- Fixes one face of a robot's knee servo to the thigh's side cheek. An opposite-handed part does the other face.
- Datum: the knee axis on the servo's face; x up the thigh, y forward, z outward.
- Cheek: inner face at z = 5. Clearance holes for M2 at (27, ±6) and for M2.5 at (14.5, 15.5).
- Servo: M2 threads at (27, ±6) and, on one of its two faces, at (-6, ±6). The part must suit either face. An 8 mm boss stands on the axis. The 21 mm horn is already fitted, its underside at z = 2.
- Shin: its cheek turns about the knee at z = 5 and folds back through 130°. Its end is round, 11.5 mm in radius, and its rear edge runs 11.5 mm behind its centreline. Its front edge widens to 22 mm, but folds away from the part.
- Torque: 2 N m at stall, half through each side.
- Four a year.

The part fills 5 mm between servo and cheek, yet must be thin wherever the shin folds. Two thicknesses with a close fit round the boss call for milling, in 6061.

The body is 5 mm thick at the tail and at the forward stay. Round the knee it drops to a 1.5 mm tongue. The step runs along the edge of the fully folded shin, 12.5 mm from the axis, so an 11.5 mm cheek clears it by 1 mm. The tongue also slips under the horn with 0.5 mm to spare.

Its end is a fork, 8.02 mm wide, open downward, so it slides over the boss with the horn in place. Boss and tail screws are 27 mm apart, so 1 N m loads them with 37 N.

The stay has a 2.5 mm thread in an arm with 3.5 mm root radii. It is 20 mm from the middle of the tail screws and stops the spacer turning on the cheek.

The model, in CadQuery:

```python
"""Knee spacer. Between the knee servo and a cheek. Its fork holds the servo's boss; the folded shin passes over its thin tongue."""

import cadquery as cq

M2_CLEAR = 2.2
M25 = 2.5
TAIL = 30.5
FACE = 17
HORN = 22
BOSS_D = 8
TAIL_HOLE = 27
NOSE_HOLE = -6
HOLE_Y = 6
CHEEK_R = 11.5
KNEE_RANGE = 130
KNEE_STAY, KNEE_STEP, KNEE_TONGUE, KNEE_FORK = (14.5, 15.5), CHEEK_R + 1, 1.5, BOSS_D + 0.02     # knee spacers
KNEE_LIGHTENING_D, KNEE_LIGHTENING = 6, (21, 1.5)
BAR_ROOT_R = 3.5
BOTH = (1, -1)
TAIL_HOLES = [(TAIL_HOLE, s * HOLE_Y) for s in BOTH]
NOSE_HOLES = [(NOSE_HOLE, s * HOLE_Y) for s in BOTH]
CASE_HOLES = TAIL_HOLES + NOSE_HOLES


def knee_spacer_blank(height):
    """In the knee servo's frame; the arm points forward, along y."""
    (x, y), half, nose, tail, pad = KNEE_STAY, 9, NOSE_HOLE - 3, TAIL_HOLE + 3, 3.7
    corners = [(nose, -half), (tail, -half), (tail, half), (x + pad, half), (x + pad, y + pad), (x - pad, y + pad), (x - pad, half), (nose, half)]
    arm_roots = cq.selectors.BoxSelector((x - pad - 1, half - 1, -1), (x + pad + 1, half + 1, height + 1))
    fork = (
        cq.Workplane("XY")
        .moveTo(nose, -KNEE_FORK / 2)
        .lineTo(0, -KNEE_FORK / 2)
        .threePointArc((KNEE_FORK / 2, 0), (0, KNEE_FORK / 2))
        .lineTo(nose, KNEE_FORK / 2)
        .close()
        .extrude(height)
    )
    return (
        cq.Workplane("XY")
        .polyline(corners)
        .close()
        .extrude(height)
        .edges("|Z")
        .edges(arm_roots)
        .fillet(BAR_ROOT_R)
        .cut(fork)
        .edges("|Z")
        .edges("<X")
        .chamfer(0.8)
    )


shin = (
    cq.Workplane("XY")
    .box(TAIL + KNEE_STEP, 2 * TAIL, HORN - FACE, centered=False)
    .translate((-TAIL, -TAIL, KNEE_TONGUE))
    .rotate((0, 0, 0), (0, 0, 1), KNEE_RANGE - 90)
)

spacer = knee_spacer_blank(HORN - FACE).cut(shin)

for d, points in (
    (M2_CLEAR, CASE_HOLES),
    (M25, [KNEE_STAY]),
    (KNEE_LIGHTENING_D, [KNEE_LIGHTENING]),
):
    spacer = spacer.cut(cq.Workplane("XY").pushPoints(points).circle(d / 2).extrude(HORN - FACE))

result = spacer
```
